The tube on the front of this actuator guides the push rod and stops it turning. Take the motor's mounting face as zero, forward positive. The motor's collar has an M18 x 0.5 internal thread that begins at 7 mm; behind it, at -0.1 mm, is a steel ring for the tube to seat against. Thread locker then keeps the tube from unscrewing.

Inside runs an acetal slider, 10.8 mm square with 1.5 mm corners and 6 mm long. It starts from the ring and travels 64 mm, greased, at up to 80 mm/s. It passes up to 1.5 N m to the tube. At full stroke it pushes with about 210 N on a bush, 14.9 mm in diameter and 1.5 mm thick, which a DIN 472 circlip 15 x 1 holds in the mouth. The tube may reach 82 mm forward. Indoors, 10,000 a year.

A long square hole is expensive to cut and cheap to extrude. I take a 6063-T6 extrusion with the square in it, saw it, turn the outside and ends, broach the bore to 11 mm and anodise it against wear.

The length follows from the travel: 64 mm plus 6 mm of slider makes 70 mm of square bore, and the mouth for bush and circlip adds 3.7 mm. The tube is 73.7 mm long and ends 73.6 mm ahead of the face.

At 18 mm outside, the wall is 1.8 mm over the square's corners and 3.5 mm at its flats. The mouth is bored to 15 mm, with a 15.7 x 1.1 mm groove set 1.1 mm behind the end, so there is a lip to carry the stop force. The thread takes the last 7.1 mm. Ahead of it a neck of 17 mm, 1.5 mm long, lets the threading tool run out.

The model, in CadQuery:

```python
"""Guide tube. z = 0 is the mouth, and +z points to the motor. HOME_Z and TUBE_END_Z count rearward from the mounting face."""

import cadquery as cq

PILOT_L = 7
LEAD_IN = 0.3
STROKE, OVERTRAVEL = 63.5, 0.5  # the stops stand further apart than the rated stroke, by more than the sizes scatter
TUBE_D, TUBE_REACH = 18, 73.6
TUBE_NECK_D, TUBE_NECK_L = 17, 1.5
TUBE_CHAMFER = 0.4
GUIDE_AF, GUIDE_R = 11, 1.5  # the bore is a square with round corners
MOUTH_D, CLIP_LIP, CLIP_GROOVE_D, CLIP_GROOVE_W = 15, 1.1, 15.7, 1.1  # groove to DIN 472
BUSH_T = 1.5
TRAVEL = STROKE + OVERTRAVEL
MOUTH_L = CLIP_LIP + CLIP_GROOVE_W + BUSH_T
ROD_L = MOUTH_L + TRAVEL
SLIDER_L = 6
HOME_Z = ROD_L - TUBE_REACH  # front of the slider with the rod drawn in
TUBE_END_Z = HOME_Z + SLIDER_L  # the slider then rests on the bearing ring
TUBE_L = TUBE_REACH + TUBE_END_Z

r, mouth, groove, neck = TUBE_D / 2, MOUTH_D / 2, CLIP_GROOVE_D / 2, TUBE_NECK_D / 2
collar_z, groove_end = TUBE_REACH - PILOT_L, CLIP_LIP + CLIP_GROOVE_W

tube = (
    cq.Workplane("XZ")
    .polyline([
        (mouth + LEAD_IN, 0), (r - LEAD_IN, 0), (r, LEAD_IN),
        (r, collar_z - TUBE_NECK_L), (neck, collar_z - TUBE_NECK_L), (neck, collar_z), (r, collar_z),
        (r, TUBE_L - TUBE_CHAMFER), (r - TUBE_CHAMFER, TUBE_L), (0, TUBE_L),
        (0, MOUTH_L), (mouth, MOUTH_L),
        (mouth, groove_end), (groove, groove_end), (groove, CLIP_LIP), (mouth, CLIP_LIP), (mouth, LEAD_IN),
    ])
    .close()
    .revolve(360, (0, 0), (0, 1))
)
bore = cq.Workplane("XY").rect(GUIDE_AF, GUIDE_AF).extrude(TUBE_L).edges("|Z").fillet(GUIDE_R)

result = tube.cut(bore)
```
